Cover for the battery on a drone's deck, 40 a year, flown in rain.

Datum: deck top at its centre; x forward, y left.

- Rails 4 mm high lie on the deck, x = -109 to 99, y = ±39.6 to ±49.5. Tapping screws of 2.9 mm rise through them to z = 11 at x = -97, -25, 15, 87, y = ±44.2.
- A carrier slides in from behind, 78.6 wide up to z = 28. Tongues reach y = ±41.2, and you hold them down at z = 4. The pack is 75 wide, with its long edges chamfered by 2, and reaches z = 47 and x = 98.4. The carrier's end cap closes the rear at x = -109.
- A latch hook 8.8 wide reaches from z = 50 down to 47.6; its rear face, at x = -98, pulls back with 50 N.
- Side brackets: M3 at ±36 along and ±15.5 up, about (0, ±51.5, 23.5).
- In front: three lenses 27 x 7 x 2 in a row, lit by an upright board 74 x 14 x 1.6 at x = 100.5.

One shell has to guide, latch, light and carry brackets. With 40 a year I print it in PA12 powder, which allows all of that in one piece.

It is 50 mm high and tapers upward, close round the pack. The sides are 2 mm, the roof 2.5 mm (1.7 mm in its sunk panels), and the front 3.2 mm (2.4 mm in its sunk panel) so that the lenses can sit flush in a rebate. Slots hold the light board upright behind them.

Along each side a lip 2.5 mm high lies over the rail and keeps the tongues down. At the rear, lip and walls flare so that the carrier finds its way in. The hook drops into a window 10 mm wide in the roof, after a small ramp has lifted it.

Bosses of 7 mm take the tapping screws. The side pads have pockets for brass M3 inserts, since brackets come off more often.

The rear can't seal round a sliding carrier, so water leaves by two scuppers, 2 mm high, ahead of the rails.

The part in CadQuery (millimetres):

```python
"""Hood."""

import math
import cadquery as cq


def sin(degrees):
    return math.sin(math.radians(degrees))


def cos(degrees):
    return math.cos(math.radians(degrees))


def corners(x, y):
    """The four places (+-x, +-y)."""
    return [(x, y), (-x, y), (-x, -y), (x, -y)]


INSERT_D = 4
INSERT_HOLE = 5.5
PRINT_PLAY, PRINT_FIT = 0.3, 0.4  # a side where a sintered piece slides; in all where it locates or is bonded
BAY_OPENING = (60, 30)
COVER_SCREWS = (36, 15.5)
HOOD_H = 50
HOOD_T, HOOD_ROOF, HOOD_FRONT_T = 2, 2.5, 3.2
HOOD_FOOT, HOOD_TOP = (-117, 109, 49), (-114, 102, 39)  # rear, front, half width
HOOD_SPLIT = -109  # the carrier's end cap lies behind this
BAND, BAND_PROUD = (-54, 54), 1.5
CORNER_RIB, CORNER_RIB_PROUD = (1.5, 11), 0.5  # from and to, counted from the hood's ends
PANELS, PANEL_HALF, PANEL_DEPTH, PANEL_R = ((48, 97), (-54, 46), (HOOD_SPLIT - 4, -56)), 31, 0.8, 2.5
FRONT_PANEL, FRONT_PANEL_HALF = (6, 38), (42, 36)  # its lower and upper edge over the lenses' middle, and their half widths
PLINTH_H, PLINTH_PROUD = 3, 1
SCUPPER_H = 2  # rain that gets in under the end cap leaves on both sides, ahead of the rails
PAD_Y = 51.5
PAD_W = 86
PAD_H = 45.5
SIDE_PLATE_Z = 23.5
RAIL_L = 208
RAIL_H = 4
RAIL_INNER = 39.6
RAIL_GUIDE = 41.5
HOOD_LIP = 2.5
RAIL_X, RAIL_OUTER = HOOD_SPLIT + RAIL_L / 2, HOOD_FOOT[2] + PLINTH_PROUD / 2  # the rails carry the plinth on along both sides
MOUTH_L = 8
MOUTH_FLARE = 2
MOUTH_LIFT = 1.5
RAIL_SCREWS, RAIL_SCREW_Y, TAPPING_PILOT = (-92, -20, 20, 92), 44.2, 2.3
LATCH_W = 12
LATCH_TIP = -91
LATCH_HOOK = -98
LATCH_PLAY = 0.4
LENS, LENS_PITCH, LENS_Z, WINDOW_PITCH = (27, 7, 2), 27.2, 8, 24
LIGHT_BOARD, LIGHT_BOARD_X, BOARD_T = (74, 14), 100.5, 1.6


def facing(x, y, z, heading):
    """A frame on an upright face: z out of it, y up."""
    return cq.Location(cq.Plane((x, y, z), (-sin(heading), cos(heading), 0), (cos(heading), sin(heading), 0)))


PAD_FACES = [facing(0, side * PAD_Y, SIDE_PLATE_Z, side * 90) for side in (1, -1)]  # in the hood: left, right
HOOD_SLOPE = math.degrees(math.atan2(HOOD_FOOT[1] - HOOD_TOP[1], HOOD_H))
LENS_FACE = cq.Location((HOOD_FOOT[1], 0, 0), (0, 1, 0), -HOOD_SLOPE) * facing(0, 0, LENS_Z, 0)  # in the hood
HOOD_SCREWS = [(RAIL_X + x, side * RAIL_SCREW_Y) for side in (1, -1) for x in RAIL_SCREWS]


def profile(points, plane="XZ"):
    return cq.Workplane(plane).polyline(points).close()


def mirrored(half):
    """An outline from the points on its +y side."""
    return half + [(x, -y) for x, y in half[::-1]]


def slab(x, y, z):
    """A block between limits."""
    return (
        cq.Workplane("XY")
        .box(abs(x[1] - x[0]), abs(y[1] - y[0]), abs(z[1] - z[0]))
        .translate((sum(x) / 2, sum(y) / 2, sum(z) / 2))
    )


def rounded_block(place, w, h, r, depth):
    """A rounded rectangle extruded along the place's z."""
    outline = cq.Sketch().rect(w, h).vertices().fillet(r)
    return cq.Workplane(cq.Plane(place)).placeSketch(outline).extrude(depth)


def posts(places, d, z):
    """Upright cylinders at (x, y) between two heights."""
    return cq.Workplane("XY", origin=(0, 0, z[0])).pushPoints(places).circle(d / 2).extrude(z[1] - z[0])


def hood_form(foot, top, h=HOOD_H):
    """The tapered block between two rectangles (rear, front, half width)."""
    rear, front, half = [a + (b - a) * h / HOOD_H for a, b in zip(foot, top)]
    across = profile([(-foot[2], 0), (foot[2], 0), (half, h), (-half, h)], "YZ").extrude(200, both=True)
    along = profile([(foot[0], 0), (foot[1], 0), (front, h), (rear, h)]).extrude(100, both=True)
    return across.intersect(along)


def hood_skin():
    skin = hood_form(HOOD_FOOT, HOOD_TOP).edges().filter(lambda e: e.Center().z > 1).fillet(1.2)
    for end, inward in ((0, 1), (1, -1)):  # a rib up each corner of the sides
        foot, top = [
            (*sorted(face[end] + inward * x for x in CORNER_RIB), face[2] + CORNER_RIB_PROUD)
            for face in (HOOD_FOOT, HOOD_TOP)
        ]
        skin = skin.union(hood_form(foot, top, HOOD_H - 1.5))
    return skin


def hood_mouth():
    """The funnel that leads the carrier in: walls and roof, and the lip over the rails."""
    lip, roof = RAIL_H + HOOD_LIP, HOOD_H - HOOD_ROOF
    walls = []
    for more in (0.8, 0):
        wall = [(HOOD_FOOT[2] + (HOOD_TOP[2] - HOOD_FOOT[2]) * z / HOOD_H - HOOD_T + more, z) for z in (lip, roof + more)]
        walls.append(wall + [(-y, z) for y, z in wall[::-1]])
    funnel = (
        cq.Workplane("YZ", origin=(HOOD_SPLIT, 0, 0))
        .polyline(walls[0]).close()
        .workplane(offset=3)
        .polyline(walls[1]).close()
        .loft()
    )
    sides = profile(mirrored([(HOOD_SPLIT, RAIL_INNER + MOUTH_FLARE), (HOOD_SPLIT + MOUTH_L, RAIL_INNER)]), "XY").extrude(lip)
    ramp = profile(
        [(HOOD_SPLIT, RAIL_H), (HOOD_SPLIT, RAIL_H + MOUTH_LIFT), (HOOD_SPLIT + MOUTH_L, RAIL_H)]
    ).extrude(RAIL_GUIDE + MOUTH_FLARE, both=True)
    return funnel.union(sides).union(ramp)


wide = HOOD_FOOT[2] + 10
rail_end, board = RAIL_X + RAIL_L / 2 + 0.2, LIGHT_BOARD[0] / 2

room = hood_form(
    *[(rear, front - HOOD_FRONT_T, half - HOOD_T) for rear, front, half in (HOOD_FOOT, HOOD_TOP)], HOOD_H - HOOD_ROOF
)
for side in (1, -1):  # the lip that keeps the carrier down, and the cheeks of the light board
    room = room.cut(slab((HOOD_FOOT[0], HOOD_FOOT[1]), (side * RAIL_INNER, side * wide), (0, RAIL_H + HOOD_LIP)))
    room = room.cut(slab((rail_end, HOOD_FOOT[1]), (side * (board - 2), side * wide), (0, LIGHT_BOARD[1] + 2)))
room = room.cut(posts(HOOD_SCREWS, 7, (0, 13.5)))

band = (
    hood_form(*[(*BAND, end[2] + BAND_PROUD) for end in (HOOD_FOOT, HOOD_TOP)], HOOD_H - 1.5)
    .edges().filter(lambda e: e.Center().z > 1).fillet(1.2)
    .cut(slab(HOOD_FOOT[:2], (-wide, wide), (-1, RAIL_H)))
)

pad = (
    rounded_block(cq.Location((0, PAD_H / 2 - SIDE_PLATE_Z, 0)), PAD_W, PAD_H, 2.5, RAIL_INNER - PAD_Y)
    .faces(">Z").edges().fillet(1)
    .cut(rounded_block(cq.Location((0, 2.5, 0)), BAY_OPENING[0], 22, 4, -5))  # a blind pocket, to save weight
)

hood = hood_skin().union(band)
for face in PAD_FACES:
    hood = hood.union(cq.Workplane(obj=pad.val().moved(face)))
plinth = HOOD_FOOT[1] + PLINTH_PROUD - rail_end
hood = (
    hood.union(rounded_block(cq.Location((rail_end + plinth / 2, 0, 0)), plinth, 2 * RAIL_OUTER, 1.5, PLINTH_H))
    .cut(slab((HOOD_FOOT[0] - 1, HOOD_SPLIT), (-wide, wide), (-1, HOOD_H + 1)))
    .cut(room)
    .cut(slab((HOOD_SPLIT, rail_end), (-RAIL_OUTER - 0.2, RAIL_OUTER + 0.2), (0, RAIL_H)))
    .cut(slab((rail_end, HOOD_FOOT[1] - HOOD_FRONT_T), (-wide, wide), (0, SCUPPER_H)))  # scuppers
    .cut(hood_mouth())
)
for rear, front in PANELS:
    hood = hood.cut(
        rounded_block(cq.Location(((rear + front) / 2, 0, HOOD_H)), front - rear, 2 * PANEL_HALF, PANEL_R, -PANEL_DEPTH)
    )
panel = list(zip(FRONT_PANEL_HALF, FRONT_PANEL))
hood = hood.cut(
    profile(panel + [(-y, z) for y, z in panel[::-1]], cq.Plane(LENS_FACE)).extrude(PANEL_DEPTH, both=True)
)

# The latch's land, with the ramp that lifts the hook and the window that it drops into
land = HOOD_H - PANEL_DEPTH
hood = hood.union(
    profile(
        [(HOOD_SPLIT, land), (HOOD_SPLIT + 4, HOOD_H), (LATCH_TIP + 2, HOOD_H), (LATCH_TIP + 3, land)]
    ).extrude(LATCH_W / 2 + 1, both=True)
).cut(
    slab((LATCH_HOOK - LATCH_PLAY, LATCH_TIP + 0.5), (-LATCH_W / 2 + 1, LATCH_W / 2 - 1), (HOOD_H - HOOD_ROOF, HOOD_H))
)
for face in PAD_FACES:
    hood = hood.cut(
        cq.Workplane(cq.Plane(face)).pushPoints(corners(*COVER_SCREWS)).circle(INSERT_D / 2).extrude(-INSERT_HOLE)
    )
hood = hood.cut(posts(HOOD_SCREWS, TAPPING_PILOT, (RAIL_H, 12)))

# Charge light: a rebate for the lenses, three windows, slots for the board
hood = hood.cut(
    rounded_block(LENS_FACE, 2 * LENS_PITCH + LENS[0] + 2 * PRINT_PLAY, LENS[1] + 2 * PRINT_PLAY, 0.5, -LENS[2])
)
for k in (-1, 0, 1):
    hood = hood.cut(rounded_block(LENS_FACE * cq.Location((k * WINDOW_PITCH, 0, 0)), 20, 4, 1, -HOOD_FRONT_T - 0.5))
hood = hood.cut(
    slab(
        (LIGHT_BOARD_X - PRINT_FIT / 2, LIGHT_BOARD_X + BOARD_T + PRINT_FIT / 2),
        (-board - PRINT_PLAY, board + PRINT_PLAY),
        (0, LIGHT_BOARD[1] + PRINT_PLAY),
    )
)

result = hood
```
